A folding drone arm is held open by a cam handle that pulls on a stud between two cross pins. You have the stud: four per aircraft, 1,200 a year.

Take the fixed pin's axis as datum. That pin is 7.95 mm thick, with a flat 3 mm from its axis and an M5 thread through it, square to the flat. The stud is fixed there for good, and a handle hanging from it must not turn it loose. The handle's pin lies at 75 mm when shut. Its flat, facing the stud, is at 72 mm and must then stand 0.8 mm clear of the stud's end, so that a spring pack does the pulling. An M4 screw comes through that pin and its tip reaches back to 59 mm.

The pull is 1.15 kN. The stud swings through slots 8.4 mm wide. Expect spray and rinsing water.

The length follows from the gap: 72 - 3 - 0.8 = 68.2 mm between the fixed pin's flat and the free end. I saw it from 7 mm hexagon bar. A spanner can then tighten it hard against the flat with 4 N m, which with threadlocker keeps a hanging handle from loosening it. Across corners it measures 8.08 mm, so it passes the 8.4 mm slots at whatever angle it stops.

One end is cut down to a stub 7.5 mm long with an M5 thread. A relief of 3.9 mm diameter next to the shoulder lets the shoulder seat fully. That is the weakest section, with 11.9 mm². Tightening stretches it with about 4 kN, or 335 MPa, and the pull of 1.15 kN adds 96 MPa at most; 42CrMo4 yields at about 900. The other end is tapped M4, 15 mm deep, of which the screw uses about 12. Zinc plating resists the rinsing water.

CAD program (CadQuery, mm):

```python
"""Latch stud. Its shoulder is at z = 0, 3 mm from the fixed pin's axis, and z runs toward the handle's pin.
Screwed home on the fixed pin's flat with 4 N m and threadlocker, so that the hanging handle cannot turn it.
The shut cam lifts the handle's pin 0.8 off its end; the disc springs then pull, and follow tolerance, wear and cold."""

import math
import cadquery as cq

LATCH_L = 75
STUD_AF = 7
STUD_CORNER = STUD_AF / math.sqrt(3)
PACK_TRAVEL = 0.8
PITCH = {3: 0.5, 4: 0.7, 5: 0.8, 6: 1, 8: 1.25, 12: 1.5, 16: 2}


def tan(angle):
    return math.tan(math.radians(angle))


def turned(points):
    """The half section (r, z), revolved about z."""
    return cq.Workplane("XZ").polyline(points).close().revolve(360, (0, 0), (0, 1))


def tap(d, depth):
    """A blind thread down -z from the origin, with the tap drill's run-out and point."""
    core, floor = (d - PITCH[d]) / 2, depth + 3 * PITCH[d]
    return turned([(0, 1), (d / 2, 1), (d / 2, -depth), (core, -depth), (core, -floor), (0, -floor - core / tan(70))])


PIN_FLAT = 3
STUD_THREAD = 5
STUD_SHOULDER, STUD_TIP, STUD_RELIEF, STUD_RELIEF_D, STUD_TAP = 3, 7.5, 1.3, 3.9, 15
STUD_BODY = LATCH_L - STUD_SHOULDER - PIN_FLAT - PACK_TRAVEL

r, neck = STUD_THREAD / 2, STUD_RELIEF_D / 2
thread = turned([(0, 0), (neck, 0), (neck, -STUD_RELIEF), (r, -STUD_RELIEF), (r, 0.5 - STUD_TIP), (r - 0.5, -STUD_TIP), (0, -STUD_TIP)])

result = (
    cq.Workplane("XY")
    .polygon(6, 2 * STUD_CORNER)
    .extrude(STUD_BODY)
    .union(thread)
    .cut(tap(4, STUD_TAP).translate((0, 0, STUD_BODY)))
)
```
